Fingers set a time by turning this knob through 300 degrees against up to 20 mN m, with a second knob's axis 20 mm away. Taking its rear edge as datum, a 4 mm shaft, 3 mm over its flat, ends 10.9 mm inside; a D-shaped spring sleeve 0.4 mm thick and 6 mm long surrounds the shaft's end and must be held fast. A nut 10 mm across flats stands 1.7 mm into the knob and a 7 mm bush 2.4 mm, both to be hidden. A pointer cap presses in from the front with a plug 4.2 mm long, 7.75 mm in diameter and flatted 3.375 mm from the axis, on the same side as the shaft's flat. The scale's ticks begin 6.5 mm from the axis. Annual quantity: 40,000.

The nut sets the width at the back. It measures 11.5 mm over its corners, so the skirt has a 12.2 mm room, 3 mm deep, inside a 14.2 mm diameter. That covers the ticks' roots and leaves 5.8 mm to the next skirt. Above it the grip tapers from 11.8 to 10.2 mm; 20 mN m on about 11 mm needs under 2 N from each finger.

It is moulded in PA6 with a straight pull and no undercut. The sleeve's seat is 0.08 mm tight and parallel for its last 2.8 mm, then opens toward the rear as a lead-in.

A solid body would sink as it cools, so I core a ring round the 6.8 mm hub and leave four 1 mm ribs. Above the skirt, the outer wall round this ring then stays between about 1 and 1.4 mm; the hub is about 1 mm thick, and 2 mm at its flat.

A 1.4 mm web stops the shaft. In front of it lies the flatted seat for the cap, 4.6 mm deep, so the plug never bottoms.

The model, in CadQuery:

```python
"""Knob. Stands on its skirt."""

import math

import cadquery as cq

DRAFT = 0.5
WELL_DEPTH = 1.4
FRONT_WALL = 2.4
WALL_BACK = WELL_DEPTH + FRONT_WALL
DIAL_T = 1
DIAL_FACE = WELL_DEPTH - DIAL_T
SKIRT_D, SKIRT_H, GRIP_D, TIP_D, KNOB_L, KNOB_GAP = 14.2, 4.4, 11.8, 10.2, 16.9, 0.7
NUT_ROOM_D, NUT_ROOM_H, CAP_SEAT_D, CAP_SEAT_FLAT, KNOB_WEB = 12.2, 3, 7.6, 3.3, 1.4
CLIP_SEAT_L = 2.8
HUB_D, HOLLOW_D, RIB_T = 6.8, 9, 1
KNOB_BACK = DIAL_FACE - KNOB_GAP
SHAFT_D, SHAFT_FLAT, SHAFT_L = 4, 1, 15
CLIP_T = 0.4
CLIP_TIGHT = 0.08
SHAFT_END = SHAFT_L - WALL_BACK + KNOB_BACK  # depth in the knob


def flatted(wp, d, flat):
    """A circle with a flat that lies opposite the pointer."""
    x = math.sqrt((d / 2) ** 2 - flat**2)
    return (
        wp.moveTo(-x, -flat)
        .lineTo(x, -flat)
        .threePointArc((0, d / 2), (-x, -flat))
        .close()
    )


knob = (
    cq.Workplane("XY")
    .circle(SKIRT_D / 2)
    .extrude(SKIRT_H, taper=2 * DRAFT)
    .union(
        cq.Workplane(
            obj=cq.Solid.makeCone(
                GRIP_D / 2, TIP_D / 2, KNOB_L - SKIRT_H, pnt=cq.Vector(0, 0, SKIRT_H)
            )
        )
    )
    .edges("%CIRCLE and (not <Z)")
    .fillet(0.35)
)

nut_room = (
    cq.Workplane("XY")
    .circle(NUT_ROOM_D / 2)
    .extrude(NUT_ROOM_H, taper=2 * DRAFT)
    .faces(">Z")
    .edges()
    .fillet(0.6)
)
knob = knob.cut(nut_room)

# Seat for the spring clip; the shaft bottoms on the web
seat_d = SHAFT_D + 2 * CLIP_T - CLIP_TIGHT
seat_flat = SHAFT_FLAT + CLIP_T - CLIP_TIGHT / 2
seat_z = SHAFT_END - CLIP_SEAT_L
seat = flatted(cq.Workplane("XY", origin=(0, 0, seat_z)), seat_d, seat_flat).extrude(CLIP_SEAT_L)
flare = seat_z * math.tan(math.radians(2 * DRAFT))
mouth = flatted(cq.Workplane("XY"), seat_d + 2 * flare, seat_flat + flare)
mouth = flatted(mouth.workplane(offset=seat_z), seat_d, seat_flat).loft()
knob = knob.cut(seat).cut(mouth)

# Hollows round the hub, between four ribs
ring = (
    cq.Sketch()
    .circle(HOLLOW_D / 2)
    .circle(HUB_D / 2, mode="s")
    .rect(2 * HOLLOW_D, RIB_T, mode="s")
    .rect(RIB_T, 2 * HOLLOW_D, mode="s")
)
hollows = (
    cq.Workplane("XY", origin=(0, 0, NUT_ROOM_H))
    .transformed(rotate=(0, 0, 45))
    .placeSketch(ring)
    .extrude(SHAFT_END - NUT_ROOM_H, taper=DRAFT)
)
knob = knob.cut(hollows)

# Plain seat for the cap
cap_seat = flatted(
    cq.Workplane("XY", origin=(0, 0, KNOB_L)), CAP_SEAT_D, CAP_SEAT_FLAT
).extrude(SHAFT_END + KNOB_WEB - KNOB_L)
knob = knob.cut(cap_seat)

result = knob
```
